This part closes the underside of a floor-standing machine cabinet, so that dust and cooling air do not pass through the bottom. 120 are needed a year.

All positions are from the middle of the cabinet, x to the right and y to the rear.

- It lies under a ring of 50 mm square steel tubes that measures 760 x 940 mm outside.
- The cabinet's outer sheets stand round it, with inner faces at x = ±398.5 and y = ±488.5 and an inside corner radius of 1.5 mm. It should meet them, so that they can be joined to it. At the rear they reach in only to x = ±270. A removable panel closes the 540 mm between, with its inner face at y = 490 and its lower edge level with the top of this part.
- Four foot plates, 36 mm in x by 60 mm in y, hang 16 mm below the tubes at x = ±355, y = ±355. They are joined to the tubes all round, and a torch must still reach that joint.
- A 10 kg toolbox may be set down in the middle.

A flat sheet does this job, laser-cut from 2 mm DC01, which welds to the tubes and to the outer sheets.

It measures 797 x 977 mm, the full space between the outer sheets, so their lower edges can be stitched to it. Its 3 mm corner radius clears their 1.5 mm inside bend.

At the rear, 540 mm of its edge has no sheet to be stitched to, and ends 1.5 mm short of the removable panel. Left bare, that slit lets dust and air through. So a 15 x 6 mm self-adhesive foam strip, 540 mm long, is laid flat on the sheet along this edge after painting. It stands 3 mm past the edge, and the panel presses it back by 1.5 mm.

A partition of the cabinet stands on the sheet there, from x = 90 to x = 115, and ends 4 mm short of the panel. The strip is notched 25 x 9.5 mm round its foot, and the 5.5 mm that remain are squeezed into that gap. The partition has an upright foam strip of its own in the same gap. Its designer is asked to cut that 4 mm shorter at the foot, so that it ends on top of this one.

The foot plates hang lower than the sheet, so it has four openings of 56 x 80 mm. That leaves 10 mm round each plate for the weld. It also leaves a 3 mm slit on each side of the 50 mm tube above, which has to be sealed after welding. The strip outside each opening is still 15.5 mm wide at the sides, so the edge runs on unbroken.

The toolbox puts 100 N on a field of 660 x 840 mm between the tubes. Taken as held along its edges, the sheet sags about 2 mm there, which disturbs nothing. It needs no folds or ribs.

The model, in FreeCAD:

```python
"""Floor."""

import FreeCAD as App
import Part
from FreeCAD import Vector

BOTH = (-1, 1)
WIDTH = 800
DEPTH = 980
SIDE = WIDTH / 2
SKIN = 1.5
SHEET = 2
FOOT_Y = (135, DEPTH - 135)
TUBE = 50
INSET = 20
LEG_X = SIDE - INSET - TUBE / 2
PAD_W = 36
PAD_L = 60


def four(dx, dy):
    return [(a * dx / 2, b * dy / 2) for a in BOTH for b in BOTH]


def slab(w, h, r, z0, z1, at=(0, 0)):
    """A rectangle with round corners, extruded."""
    x, y = at
    box = Part.makeBox(w, h, z1 - z0, Vector(x - w / 2, y - h / 2, z0))
    corners = [e for e in box.Edges if abs(e.CenterOfMass.z - (z0 + z1) / 2) < 1e-6]
    return box.makeFillet(r, corners)


# The foam strip on its rear edge, which meets the removable panel, is left out
p = slab(WIDTH - 2 * SKIN, DEPTH - 2 * SKIN, 3, 0, SHEET)
for x, y in four(2 * LEG_X, FOOT_Y[1] - FOOT_Y[0]):
    p = p.cut(slab(PAD_W + 20, PAD_L + 20, 8, 0, SHEET, at=(x, y)))

result = p
Part.show(result)
```
